Design the sealing end of a syringe plunger for a pump that meters reagents. It is fixed on a steel stem and slides in a glass barrel. Heights are from the underside of the stem's head.

- Stem head: 8.2 mm across and 5 mm high, on a 5 mm shank. An FKM O-ring, 6.5 x 1 mm, sits in its 6.8 mm groove, centred 2.7 mm up.
- Barrel bore: 10.3 mm. At the lower stop the full bore ends 0.1 mm below the datum.
- At the top of the stroke the syringe's end face is 6.7 mm up. The drive can overrun by 0.2 mm without the two touching.
- Liquid at 7 bar presses down with 58 N. Drawing pulls with up to 18 N, from suction and friction.
- Sliding friction: about 10 N at most.
- Only this part and the glass may meet the liquid below the end face: water, ethanol, dilute bleach.
- 5 to 55 °C; 1,500 a year.

The stem must stay dry, so the piston is a closed cup over its head. PTFE suits the liquids and slides on glass with little friction. It cannot be injection moulded like common plastics, so the cup is turned.

Three lips of 10.38 mm press on the 10.3 mm bore. Two 1 mm grooves between them take 2 mm off the rubbing length. PTFE creeps and shrinks in the cold, so the stem's O-ring lies behind the middle lip and pushes it outwards. The cup's 8.4 mm bore squeezes that ring by 0.2 mm.

The skirt is swaged warm to 7.4 mm behind the 8.2 mm head. The 18 N pull then bears on 9.8 mm², or 1.8 MPa. An 18° cone with a rounded edge at the mouth leads the O-ring in before swaging.

The crown is 1.4 mm thick and rests on the stem. Its face is 6.4 mm up, which leaves 0.1 mm after the overrun. The lips start level with the head's underside, so they stay in the glass at the lower stop.

The part in CadQuery (millimetres):

```python
"""Piston, as swaged. z = 0 is the skirt's end, 1 mm below the underside of the stem's head."""

import math
import cadquery as cq

BORE = 10.3
GRIP = 0.08
PISTON_H = 7.4
PISTON_ROOT = 9.6
PISTON_GROOVES = (2, 4.4)
PISTON_GROOVE_W = 1
PISTON_BORE, PISTON_DEPTH, PISTON_MOUTH, SKIRT_H = 8.4, 6, 7.4, 1  # a thin cup, its skirt swaged warm behind the stem's head
SKIRT_LEAD, SKIRT_R = 18, 0.2  # a cone with a rounded edge at the mouth leads the O-ring into the skirt, 9.05 wide before it is swaged (ISO 3601-2)
SKIRT_FLARE = 2 * SKIRT_H * math.tan(math.radians(SKIRT_LEAD))


def turned(*profile):
    """Revolves (diameter, z) points about z."""
    points = [(d / 2, z) for d, z in profile]
    return cq.Workplane("XZ").polyline(points).close().revolve(360, (0, 0, 0), (0, 1, 0))


def piston_lips():
    lip = BORE + GRIP
    grooves = [p for z in PISTON_GROOVES for p in ((lip, z), (PISTON_ROOT, z), (PISTON_ROOT, z + PISTON_GROOVE_W), (lip, z + PISTON_GROOVE_W))]
    return [(lip, SKIRT_H), *grooves, (lip, PISTON_DEPTH), (lip - 0.4, PISTON_H), (0, PISTON_H), (0, PISTON_DEPTH), (PISTON_BORE, PISTON_DEPTH)]


piston = turned((PISTON_MOUTH + SKIRT_FLARE, 0), (PISTON_ROOT, 0), (PISTON_ROOT, SKIRT_H), *piston_lips(), (PISTON_BORE, SKIRT_H), (PISTON_MOUTH, SKIRT_H))
piston = piston.faces("<Z").edges(cq.selectors.RadiusNthSelector(0)).fillet(SKIRT_R)

result = piston
```
